Where a robot's cable bundle leaves the turning part above the base, it swings in a free loop. Something must take the loop's pull there and keep it off a buffer on the base.

All sizes are from the centre of the cable collar's outer face:

- The collar is 50 mm across. Two M4 screws hold it, 16 mm to each side and 12 mm below the centre; they can be longer to hold this part too.
- The bundle is 22.5 mm thick and leaves through the centre. The loop then runs outward, slightly down and to the rear.
- The buffer's top passes 40 mm below the centre, between 53 and 81 mm out.
- The bundle is fastened with an ordinary cable tie beyond the collar. It must not chafe on an edge.
- Pull at the tie: up to 20 N in any direction.
- 400 a year, indoors.

A tongue under the bundle does both jobs: it carries the loop over the buffer, and the tie on it takes the pull. It grows out of a foot clamped by the collar's own screws, so the casting needs no new holes.

Both are one piece of 2 mm S355MC, laser cut and bent. The tongue is 18 mm wide and reaches 56 mm to the tie. There 20 N bends its root to 20 × 56 / 12 = 93 MPa, which even soft steel would bear.

In soft DC01 the foot would be too weak. Beside the bend, only two necks 4.7 mm wide lead to the screws, and the tie is 59 mm out from them. An upward pull lifts the foot's lower edge off the collar and strains the necks to up to 20 × 59 / (2 × 4.7 × 2² / 6) = 188 MPa, while DC01 may yield from 140 MPa. S355MC bears 355 MPa. It is hot rolled, so it is ordered pickled: blackening doesn't take on scale.

The tongue slopes down 13° and leans 12° to the rear, along the loop's own path, so the bundle lies on it without a kink. Its end is about 31 mm below the centre, 9 mm over the buffer.

Notches 2 mm deep and 9 mm long keep the tie from sliding. Beyond them the tip turns 25° away from the bundle, so no edge touches the sleeve. Tumbling rounds the rest before blackening.

CAD program (CadQuery, mm):

```python
"""Turret cable support, of S355MC: DC01 could yield in the foot's necks. The origin is the centre of the collar's outer face; z points outward, y up and x to the rear."""

import math
import cadquery as cq


def polar(r, degrees):
    return r * math.cos(math.radians(degrees)), r * math.sin(math.radians(degrees))


CLEAR = {3: 3.4, 4: 4.5, 5: 5.5, 6: 6.6, 8: 9, 12: 13.5}
COLLAR_D = 50
COLLAR_AT = [polar(20, a) for a in (217, 323)]
SLEEVE_D = 22.5  # the loose cloth sleeve lies tight on the bundle
SUPPORT_W, SUPPORT_T, TIE_NOTCH = 18, 2, (2, 9)  # the tongue's width and thickness, and the depth and length of its notches for the tie
TURRET_SUPPORT = (56, 13, 12)


def outline(points):
    """A flat of sheet. A third number rounds that corner."""
    flat = cq.Workplane("XY").polyline([p[:2] for p in points]).close().extrude(SUPPORT_T)
    for x, y, size in (p for p in points if len(p) > 2):
        flat = flat.edges(cq.selectors.NearestToPointSelector((x, y, SUPPORT_T / 2))).fillet(size)
    return flat


def mirrored(half):
    return outline(half + [(-x, *rest) for x, *rest in half[::-1]])


def folded(leaf, angle, radius):
    """The leaf, turned up about a bend that starts at the x axis."""
    centre = SUPPORT_T + radius
    bend = (
        cq.Workplane("XZ")
        .rect(SUPPORT_W, SUPPORT_T, centered=(True, False))
        .revolve(angle, (0, centre), (1, centre))
    )
    return leaf.rotate((0, 0, centre), (1, 0, centre), angle).union(bend)


def support_sheet(reach, slope, sweep):
    """A foot under the collar's screws, and a notched tongue whose end turns away from the bundle."""
    w, t, (notch, tie) = SUPPORT_W / 2, SUPPORT_T, TIE_NOTCH
    root, rim, swept = -SLEEVE_D / 2 - 2 * t, COLLAR_D / 2, math.tan(math.radians(sweep))
    foot = mirrored([(w, root), (w, root - t / 2, 0.8), (w + t, root - t / 2, 0.8), (w + t, -7, 2), (rim - 1, -7, 3), (*polar(rim, -42), 10), (*polar(rim, -74), 10)])
    foot = foot.cut(cq.Workplane("XY").pushPoints(COLLAR_AT).circle(CLEAR[4] / 2).extrude(t))

    side = [(w, 0), (w, reach - tie / 2), (w - notch, reach - tie / 2, 1), (w - notch, reach + tie / 2, 1), (w, reach + tie / 2), (w, reach + tie)]
    left, right = ([(s * x + swept * y, y, *r) for x, y, *r in side] for s in (-1, 1))
    end = folded(mirrored([(w, 0), (w, 2 * t, 3)]), 25, t)
    tongue = outline(right + left[::-1]).union(end.translate((swept * (reach + tie), reach + tie, 0)))

    return foot.union(folded(tongue, 90 + slope, t).translate((0, root, 0)))


result = support_sheet(*TURRET_SUPPORT)
```
